Every road wheel of a small tracked vehicle runs on a fixed stub that stands out from the flat face of an aluminium suspension arm, where an M10 thread 20 mm deep is ready for it. Measured from that face, the wheel's two 6201 bearings (bore 12 mm, inner ring 18.4 mm outside) and the spacer between them fill 31.5 to 62.5 mm, and an M8 screw with a 16 mm washer holds them from the outer end; a damper's eye beside the stub leaves a radius of 13 mm free. The wheel carries 100 N in normal running and 600 N at worst, at 47 mm from the face, in mud and water, and 2,400 stubs are needed a year.

The worst load bends the stub at the arm's face with 600 N × 47 mm = 28 N m. A bare M10 stud should not take that, so a broad foot does, held down by the thread. A 17 mm foot round a 10 mm hole stays closed if the stud pulls with 28,200 / 2.86 = 10 kN. Tightened to 12 kN, the 7.9 mm relief behind the thread sees 245 MPa, which C45 bears.

I turn it from 17 mm hexagon bar. The bar's own flats take the spanner, so nothing is milled, and its corners stay within 10 mm radius. The last 5 mm before the bearings is turned to 16.6 mm, because the corners would otherwise rub beyond the inner ring.

The journal is 11.99 mm, so bearings slide on. It is 30.7 mm long, 0.3 mm less than the bearing stack, so the M8 screw clamps the inner rings and not the end of the axle.

The part in build123d (millimetres):

```python
"""Wheel axle."""

import math
from build123d import *

TRACK_Y = 220
WEB_IN = 15.5
AXLE_D, AXLE_HEX, AXLE_STUD, AXLE_TAP = 11.99, 17, 19, 18
AXLE_SEAT = 2 * WEB_IN - 0.3
HULL_Y = 150
ARM_T = 20
ARM_Y = HULL_Y + 3  # behind it lie a thrust washer and a bush's flange


def tan(degrees):
    return math.tan(math.radians(degrees))


def turned(*points):
    """Revolves a half section of (radius, z) about Z."""
    with BuildSketch(Plane.XZ, mode=Mode.PRIVATE) as section:
        Polygon(*points, align=None)
    return Solid.revolve(section.sketch.face(), 360, Axis.Z)


def drilled(d, start, way, depth, thread=0, thread_depth=0):
    """A blind hole with the drill's point, and the thread in its mouth."""
    mouth = [(thread / 2, 0), (thread / 2, thread_depth), (d / 2, thread_depth)] if thread else [(d / 2, 0)]
    return Plane(start, z_dir=way) * turned((0, 0), *mouth, (d / 2, depth), (0, depth + d / 2 / tan(59)))


COARSE = {3: 0.5, 4: 0.7, 5: 0.8, 6: 1, 8: 1.25, 10: 1.5}


def tap_drill(m):
    return round(m - COARSE[m] + 0.01, 1)


def tapped(m, start, way, depth):
    return drilled(tap_drill(m), start, way, depth + 3 * COARSE[m], m, depth)


def stud_section(m, length):
    """A threaded stud that points down from z = 0, with its chamfer and relief."""
    p = COARSE[m]
    return [(0, -length), (m / 2 - 0.7 * p, -length), (m / 2, 0.7 * p - length), (m / 2, -2 * p), (m / 2 - 0.7 * p, -2 * p), (m / 2 - 0.7 * p, 0)]


def axle_section(reach):
    """From its seat at z = 0 the axle reaches to the inner bearing. The hexagon is the bar's own."""
    end, corner = reach + AXLE_SEAT, AXLE_HEX / 2 / math.cos(math.pi / 6) + 0.2
    return [*stud_section(10, AXLE_STUD), (AXLE_HEX / 2, 0), (corner, 1), (corner, reach - 6), (AXLE_HEX / 2 - 0.2, reach - 5), (AXLE_HEX / 2 - 0.2, reach),
            (AXLE_D / 2, reach), (AXLE_D / 2, end - 0.6), (AXLE_D / 2 - 0.4, end), (0, end)]


WHEEL_REACH = TRACK_Y - WEB_IN - ARM_Y - ARM_T
reach = WHEEL_REACH

with BuildPart() as axle:
    with BuildSketch(Plane.XY.offset(-AXLE_STUD)):
        RegularPolygon(AXLE_HEX / 2, 6, major_radius=False)
    extrude(amount=AXLE_STUD + reach + AXLE_SEAT)
    add(turned(*axle_section(reach)), mode=Mode.INTERSECT)
    add(tapped(8, (0, 0, reach + AXLE_SEAT), (0, 0, -1), AXLE_TAP), mode=Mode.SUBTRACT)

result = axle.part
```
